Design the lid over the electronics opening in the middle of a drone's top plate. Datum: the aircraft's vertical axis and the plate's upper face; the nose points to −y.

- The opening is a hexagon with corners 53 mm from the axis, one of them on +x.
- Six M3 nuts sit in the plate on a 65 mm radius, at 0°, 60° and so on. The screws are M3 × 14 button heads; their ends should pass 2 to 3 mm below the 2 mm plate.
- The flight controller, 38 × 54 mm and centred, stands 5.5 mm above the plate. Leads run round it.
- A satellite receiver, 25 × 25 mm, and its housing sit centred on top. Two 2.2 mm tapping screws hold the housing from below at x = ±16.5, y = 0. The receiver's lead drops at y = 3.
- Outdoors, −10 to 40 °C; handling loads only. We build 150 a year.

A shallow box with posts, openings and a lead slot would need a mould. At 150 a year I print it in PA12 powder.

The hexagon follows the opening, with corners at 72 mm before rounding, so the screws at 65 mm lie inside the rim. Roof and walls are 2 mm. At 11 mm overall, the inside is 9 mm high and leaves 3.5 mm above the flight controller for leads.

Each screw passes a 9 mm post that stands on the plate, so tightening does not bend the roof. A 1.5 mm deep counterbore seats the head 9.5 mm above the plate. The M3 × 14 screw then passes the 2 mm plate and ends 2.5 mm below it.

Two 2.6 mm holes take the housing's screws. A slot 7 mm wide, from y = 0 to 16, passes the receiver's lead with its bend.

The part in FreeCAD (millimetres):

```python
"""Top cover."""

import FreeCAD as App
import Part
from FreeCAD import Vector
from math import cos, pi, radians, sin

WALL = 2  # printed covers
CLEAR = {2: 2.4, 2.5: 2.8, 3: 3.4}  # clearance holes by thread
ARM_COUNT = 6
COVER_R, COVER_H, COVER_SCREW_R = 72, 11, 65
PUCK_SCREW_R = 16.5


def turned(point, angle):
    """A point of the plan, turned about the centre."""
    x, y = point
    c, s = cos(radians(angle)), sin(radians(angle))
    return Vector(x * c - y * s, x * s + y * c, 0)


ARM_ANGLES = [k * 360 // ARM_COUNT for k in range(ARM_COUNT)]
COVER_SCREWS = [turned((COVER_SCREW_R, 0), a) for a in ARM_ANGLES]


def outline(corners):
    """A closed face through corners."""
    return Part.Face(Part.makePolygon(corners + corners[:1]))


part = outline([turned((COVER_R, 0), a) for a in ARM_ANGLES]).extrude(Vector(0, 0, COVER_H))
part = part.makeFillet(4, [e for e in part.Edges if abs(e.CenterOfMass.z - COVER_H / 2) < 0.01])
part = part.makeChamfer(0.6, [e for e in part.Edges if e.CenterOfMass.z > COVER_H - 0.01])

pocket_r = COVER_R - WALL / cos(pi / 6)
pocket = outline([turned((pocket_r, 0), a) for a in ARM_ANGLES]).extrude(Vector(0, 0, COVER_H - WALL))
posts = [Part.makeCylinder(9 / 2, COVER_H, turned((COVER_SCREW_R + 1, 0), a)) for a in ARM_ANGLES]
part = part.cut(pocket.cut(posts))

holes = []
for p in COVER_SCREWS:
    holes.append(Part.makeCylinder(CLEAR[3] / 2, COVER_H, p))
    holes.append(Part.makeCylinder(3.1, 1.5, p + Vector(0, 0, COVER_H - 1.5)))
for x in (-PUCK_SCREW_R, PUCK_SCREW_R):
    holes.append(Part.makeCylinder(1.3, COVER_H, Vector(x, 0, 0)))
holes.append(Part.makeBox(7, 16, COVER_H, Vector(-3.5, 0, 0)))  # the satellite receiver's lead
part = part.cut(holes)

result = part.removeSplitter()
Part.show(result)
```
